We need the upper shell of a three-wheeled pool cleaner. It covers the drive, shields it from the wheels, and must let the machine swing to the right when a wall stops its right front wheel. Origin on the floor under the suction tube; x right, y forward, z up, mm.

It meets the lower shell at z 87.5. Frame posts carry it at z 142, at (3,62), (35,-75) and (-32,-91), with 10-32 screws from below. The tube, 80 across, rises at the origin, with a 30 mm mast at (0,-67) and ribs 37 wide between them. A cowl sits at (-22,50,163) and (26,54,169.5), a float at (0,-150,179.5), each on a 4.2 mm tapping screw from below. An egg-shaped grille, from x -66 to 46.5 and z 23 to 183, closes the slanted stern of both shells.

Wheels are 175 across with axles at z 87.5: right ones at y 77 and -108, inner faces x 75; left one at y -40, inner face x -90. Hubs up to 23 mm pass inward.

The shell floods and drains. It lives in sun and chlorine and must survive a 0.8 m carton drop. 40,000 a year.

This is the largest outside surface, so the carton drop decides the material: polycarbonate, injection moulded with a 3 mm wall. The grade must be UV-stabilised, because plain polycarbonate yellows and turns brittle in the sun.

To turn off walls, the nose slants. At z 110 it runs from y 129 at x 40 back to y 80 at x -50, nearly 30°. The right front tyre meets a wall first and swings the machine, and the slant leaves room for that turn.

Behind each wheel stands half of a round shield of 76 mm radius, about 4 mm off the tyre at its edge. A 32 mm hole clears the hub. Curved slots in the shields let water in and out; a slide on each side of the mould forms them. The shields lean by 0.9° so that they release.

A keyhole opening lets the shell drop over tube, ribs and mast together. Three bosses with brass inserts meet the frame posts. Cowl and float get raised seats with pockets below for the screw heads, so no screw shows from above.

The part in FreeCAD (millimetres):

```python
"""Upper housing."""

import math
import FreeCAD as App
import Part
from FreeCAD import Vector

TYRE_R = 87.5
AXLE_Z = TYRE_R
FRONT_Y, REAR_Y, CROSS_Y = 77, -108, -40
MAST_Y = -67
DRAFT = 0.7
SLOPE = math.tan(math.radians(DRAFT))
INSERT_D, INSERT_L, BOSS_D = 6.4, 7, 11  # the hole for a heat-set insert
TAPPING_D = 4.2
WALL = 3
SEAM_GAP = 0.1
NOSE_Z = (80, 110, 130, 148, 163, 178, 190, 194)  # heights of the rows below
NOSE_ROWS = {  # x: the y of nose and deck at each height
    -95: (48, 42, 29, 11, -11, -37, -70, -112),
    -50: (88, 80, 65, 41, 14, -16, -54, -106),
    -5: (116, 108, 94, 72, 47, 10, -39, -100),
    40: (136, 129, 117, 98, 73, 23, -35, -100),
    85: (143, 137, 126, 108, 83, 33, -31, -100)}
DECK_TAIL = ((-165, 192.5), (-240, 187))
FLANK_ROWS = (  # y; right: x at the seam, x and z of the crease; left: the same
    (-230, 41, 31, 162, -44, -22, 165),
    (-188, 48.5, 40, 169, -58, -41, 173),
    (-146, 56, 51, 175, -69, -55, 178),
    (-104, 61, 57, 180, -75, -64, 177),
    (-62, 65, 60, 181, -78, -69, 172),
    (-20, 68, 62, 178, -80, -74, 158),
    (22, 67, 63, 170, -82, -78, 136),
    (64, 64, 60, 156, -81, -79, 110),
    (106, 56, 53, 132, -78, -77, 99),
    (148, 44, 42, 104, -74, -73, 97))
LEDGE = 3
BAND_LEAN = 0.5
TROUGH_ROWS = ((-222, -14, 16, 193), (-190, -28, 28, 184), (-150, -42, 39, 178), (-100, -50, 47, 177), (-50, -56, 53, 175), (-10, -54, 54, 172), (28, -20, 30, 182))  # y, left and right x at z = 200, floor
STERN_ROWS = ((5, -66, -0.12), (16, -100, -0.12), (24, -114, -0.15), (36, -130, -0.26), (58, -148, -0.35), (88, -156, -0.39), (120, -165, -0.37), (150, -183, -0.3), (172, -199, -0.21), (205, -226, -0.08))  # z, y at x = 0, skew
GUSSET_Z = 176  # where the wall that fills the corners above the grille meets the stern
DISC_R, DISC_TILT, HUB_HOLE_R = 76, 0.9, 16
RIGHT_DISC = ((0, 74), (DISC_R, 71), (DISC_R, 64), (46, 33), (0, 33))  # r, distance from the middle plane
LEFT_DISC = ((0, 89), (DISC_R, 86), (DISC_R, 79), (71, 73), (71, 55), (0, 55))
VENTS, VENT_TURN = 5, 18
VENT = ((27, 0), (47, 1), (63, 16), (60, 24), (56, 33), (43, 12))  # its corners, with a point on the arc between each two
HOUSING_SCREWS, HOUSING_SEAT_Z = ((3, 62), (35, -75), (-32, -91)), 142
COWL_SCREWS = ((-22, 50, 163), (26, 54, 169.5))
FLOAT_SCREW = (0, -150, 179.5)
EGG = ((46.5, 78), (46, 105), (40, 136), (27, 168), (0, 183), (-30, 173.5), (-53, 145), (-65, 110), (-66, 80), (-59, 55), (-43, 37), (-21, 26), (0, 23), (19, 27), (34, 38), (43, 56))  # x, z
TUBE_R = 40


def along_x(x, y=0.0, z=0.0, way=1):
    """A work plane on a wheel axis: u forward (backward if way is -1), v up."""
    return App.Placement(Vector(x, y, z), App.Rotation(Vector(0, way, 0), Vector(0, 0, 1), Vector(way, 0, 0), "ZXY"))


def astern(y, x=0.0, z=0.0):
    """A work plane that looks backward: u to the right, v up."""
    return App.Placement(Vector(x, y, z), App.Rotation(Vector(1, 0, 0), 90))


def upright(x, y, z=0.0):
    """A level work plane with u backward, where turned bodies have their seam."""
    return App.Placement(Vector(x, y, z), App.Rotation(Vector(0, 0, 1), -90))


def outline(corners, plane):
    """A face through (u, v) corners; a third number rounds that corner."""
    points, runs = [Vector(*c[:2]) for c in corners], []
    for k, corner in enumerate(corners):
        p = points[k]
        if len(corner) == 2:
            runs.append((p,))
            continue
        a, b = (points[k - 1] - p).normalize(), (points[(k + 1) % len(points)] - p).normalize()
        half = math.acos(a.dot(b)) / 2
        reach = corner[2] / math.tan(half)
        runs.append((p + a * reach, p + (a + b).normalize() * (corner[2] / math.sin(half) - corner[2]), p + b * reach))
    runs = [[plane.multVec(p) for p in run] for run in runs]
    edges = []
    for run, following in zip(runs, runs[1:] + runs[:1]):
        if len(run) == 3:
            edges.append(Part.Arc(*run).toShape())
        edges.append(Part.makeLine(run[-1], following[0]))
    return Part.Face(Part.Wire(edges))


def arcs(points, plane):
    """A face bounded by arcs: corner, point on the arc, next corner, and so on round."""
    ring = [plane.multVec(Vector(*p)) for p in (*points, points[0])]
    return Part.Face(Part.Wire([Part.Arc(*ring[k:k + 3]).toShape() for k in range(0, len(points), 2)]))


def turned(profile, plane):
    """An (r, z) profile revolved about the plane's normal."""
    return outline(profile, plane * astern(0)).revolve(plane.Base, plane.Rotation.multVec(Vector(0, 0, 1)), 360)


def peg(x, y, z0, z1, d, slope=SLOPE):
    """An upright boss or hole, d across at z0, whose radius changes by slope toward z1."""
    return turned([(0, z0), (d / 2, z0), (d / 2 + slope * abs(z1 - z0), z1), (0, z1)], upright(x, y))


def inset(corners, by, closed=True):
    """The corners moved to the left of their run, which is inward for a counter-clockwise outline."""
    points, moved = [Vector(*c[:2]) for c in corners], []
    for k, p in enumerate(points):
        before = (p - points[k - 1]).normalize() if k or closed else None
        after = (points[(k + 1) % len(points)] - p).normalize() if k < len(points) - 1 or closed else before
        before = after if before is None else before
        q = p + Vector(-before.y - after.y, before.x + after.x, 0) * (by / (1 + before.dot(after)))
        turn = math.copysign(by, before.cross(after).z)
        moved.append((q.x, q.y, *(max(r - turn, 0.4) for r in corners[k][2:])))
    return moved


def drafted(corners, z0, z1, slope=SLOPE):
    """A counter-clockwise outline at z0 drawn out to z1, narrowing by slope."""
    ends = (corners, z0), (inset(corners, slope * abs(z1 - z0)), z1)
    return Part.makeLoft([outline(c, App.Placement(Vector(0, 0, z), App.Rotation())).OuterWire for c, z in ends], True, True)


def web(start, end, thickness, z0, z1, slope=SLOPE):
    """A rib between two points, thickest at z0."""
    a, b = Vector(*start), Vector(*end)
    side = Vector(a.y - b.y, b.x - a.x, 0).normalize() * (thickness / 2)
    return drafted([(p.x, p.y) for p in (a - side, b - side, b + side, a + side)], z0, z1, slope)


def curve(points, plane):
    """A spline through (u, v) points at even parameters, so that the sections of a loft run in step."""
    spline = Part.BSplineCurve()
    spline.interpolate(Points=[plane.multVec(Vector(*p)) for p in points], Parameters=[float(k) for k in range(len(points))])
    return spline.toShape()


def section(runs, plane):
    """A closed wire through runs of points: a spline through each longer run, and lines between the runs."""
    edges = []
    for run, following in zip(runs, runs[1:] + runs[:1]):
        if len(run) > 1:
            edges.append(curve(run, plane))
        edges.append(Part.makeLine(plane.multVec(Vector(*run[-1])), plane.multVec(Vector(*following[0]))))
    return Part.Wire(edges)


def smooth_loft(sections):
    return Part.makeLoft(sections, True, False, False, 8)


def loop(points):
    spline = Part.BSplineCurve()
    spline.interpolate(Points=[Vector(*p) for p in points], PeriodicFlag=True, Parameters=[float(k) for k in range(len(points) + 1)])
    return Part.Wire([spline.toShape()])


def insert_hole(x, y, mouth, end):
    """The seat of a brass insert, and the cored hole behind it."""
    way = math.copysign(1, end - mouth)
    seat = mouth + way * INSERT_L
    return turned([(0, mouth - way), (INSERT_D / 2 + 0.055, mouth - way), (INSERT_D / 2 - 0.035, seat), (INSERT_D / 2 - 0.15, seat), (INSERT_D / 2 - 0.15 - 0.011 * abs(end - seat), end), (0, end)], upright(x, y))


DISCS = ((FRONT_Y, 1, RIGHT_DISC), (REAR_Y, 1, RIGHT_DISC), (CROSS_Y, -1, LEFT_DISC))


def deck_body(wall):
    """Nose and deck, lofted across the cleaner."""
    sections = []
    for x, ys in NOSE_ROWS.items():
        run = inset([*zip(ys, NOSE_Z), *DECK_TAIL], wall * 1.1, closed=False)
        sections.append(section([run, [(DECK_TAIL[-1][0], 70)], [(run[0][0], 70)]], along_x(x)))
    return smooth_loft(sections)


def upper_flanks(wall):
    """The side walls with their crease, ledge and band, lofted along the cleaner."""
    def side(seam, x, z, way):
        seam, x = seam - way * wall, x - way * wall
        rise = [(seam + (x - seam) * 0.3 * t + (x - seam) * 0.7 * t * abs(t) ** 1.5 - way * 0.012 * (z - AXLE_Z) * t, AXLE_Z + (z - wall - AXLE_Z) * t) for t in (-6 / (z - AXLE_Z), 0.35, 0.7, 1)]
        ledge = (rise[-1][0] - way * (LEDGE - wall * 0.3), z + 1 - wall)
        band = ledge[0] - way * BAND_LEAN * 42
        return rise, ledge, (way * max(way * band, 2), ledge[1] + 42)
    sections = []
    for y, *sizes in FLANK_ROWS:
        (right, right_ledge, right_band), (left, left_ledge, left_band) = side(*sizes[:3], 1), side(*sizes[3:], -1)
        sections.append(section([right, [right_ledge], [right_band], [(right_band[0], 240)], [(left_band[0], 240)], [left_band], [left_ledge], left[::-1]], astern(y)))
    return smooth_loft(sections)


def trough(wall):
    """The hollow between the shoulders, in which float and mast stand."""
    sections = []
    for y, left, right, floor in TROUGH_ROWS:
        run = inset([(left, 200), (0.68 * left, floor + 0.33 * (200 - floor)), (0, floor), (0.68 * right, floor + 0.33 * (200 - floor)), (right, 200)], -wall, closed=False)
        sections.append(section([run, [(run[-1][0], 215)], [(run[0][0], 215)]], astern(y + math.copysign(wall, y))))
    return smooth_loft(sections)


def stern_line(x):
    return [(y + skew * x, z) for z, y, skew in STERN_ROWS]


def stern_y(x, z):
    """Where the slanted stern lies."""
    level = Part.makeLine(Vector(-400, z, 0), Vector(100, z, 0))
    return curve(stern_line(x), App.Placement()).distToShape(level)[1][0][0].x


def stern(wall):
    """All that lies behind the stern's face."""
    sections = []
    for x in (-100, 100):
        run = inset(stern_line(x), -wall * 1.05, closed=False)
        sections.append(section([run, [(-290, run[-1][1])], [(-290, -5)], [(run[0][0], -5)]], along_x(x)))
    return Part.makeLoft(sections, True, True)


def discs(wall, side):
    """The round shields behind the wheels; each half leans away from the seam for its draft."""
    bodies = []
    for y, way, profile in DISCS:
        rim = inset(profile[::-1], wall)
        rim = [(0, rim[0][1] - 2 * wall), *rim[1:-2], (*rim[-2], max(2.5 - wall, 0.5)), (0, rim[-1][1])]
        bodies.append(turned(rim, along_x(0, y, AXLE_Z, way)).rotated(Vector(way * profile[0][1], y, AXLE_Z), Vector(0, 1, 0), -way * side * DISC_TILT))
    return bodies


def vents(reach=2):
    """The five curved slots in each shield."""
    slots = []
    for y, way, profile in DISCS:
        plane = along_x(way * (profile[1][1] - WALL - reach), y, AXLE_Z)
        for k in range(VENTS):
            slot = arcs(VENT, plane).rotated(plane.Base, Vector(1, 0, 0), VENT_TURN + 360 * k / VENTS)
            slots.append(slot.extrude(Vector(way * 16, 0, 0)))
    return slots


def hub_holes():
    return [turned([(0, profile[0][1] - 6), (HUB_HOLE_R, profile[0][1] - 6), (HUB_HOLE_R, 95), (0, 95)], along_x(0, y, AXLE_Z, way)) for y, way, profile in DISCS]


def egg_opening(clearance, y0=-240, y1=-100):
    return Part.Face(loop([(x, y0, z) for x, z in inset(EGG, -clearance)])).extrude(Vector(0, y1 - y0, 0))


def upper_hull(wall):
    return deck_body(wall).common(upper_flanks(wall)).Solids[0].cut(trough(wall)).Solids[0]


def keyhole():
    """The opening for tube, ribs and mast, wider at the top."""
    r, w = TUBE_R + 0.6, 19.4
    slot = drafted([(-w, 0), (-w, MAST_Y - 17, 16), (w, MAST_Y - 17, 16), (w, 0)], 150, 210, -SLOPE)
    return [peg(0, 0, 140, 210, 2 * r), slot]


def roof_z(body, x, y):
    return max(v.Z for v in Part.makeLine(Vector(x, y, 0), Vector(x, y, 300)).common(body).Vertexes)


outer_hull, middle_hull, inner_hull = upper_hull(0), upper_hull(WALL / 2), upper_hull(WALL)
ends = [(x, stern_y(x, GUSSET_Z) + WALL / 2) for x in (-60, 50)]
corners = web(*ends, WALL, 196, GUSSET_Z - 25).cut(egg_opening(0.4, y0=-250))  # upright, not flush with the stern
room = inner_hull.cut(corners).fuse(discs(WALL, 1))
bosses = [peg(x, y, HOUSING_SEAT_Z, 200, BOSS_D).common(middle_hull) for x, y in HOUSING_SCREWS]

housing = outer_hull.cut(stern(0))
housing = housing.fuse(discs(0, 1))
housing = housing.cut(room)
housing = housing.cut(Part.makeBox(400, 600, 200, Vector(-200, -400, AXLE_Z + SEAM_GAP - 200)))
housing = housing.cut(keyhole())
housing = housing.cut(hub_holes() + vents())
housing = housing.fuse(bosses)
housing = housing.cut([insert_hole(x, y, HOUSING_SEAT_Z, roof_z(outer_hull, x, y) - 4.5) for x, y in HOUSING_SCREWS])
for x, y, z in (*COWL_SCREWS, FLOAT_SCREW):  # raised seats for cowl and float, with the screw's head in a pocket below
    housing = housing.fuse(peg(x, y, z, z - 30, 13, 0.05).cut(middle_hull))
    housing = housing.cut([peg(x, y, z - WALL, z - 32, 8.6, 0.05), peg(x, y, z + 1, z - 5, TAPPING_D + 0.4, 0)])

result = housing.removeSplitter()
Part.show(result)
```
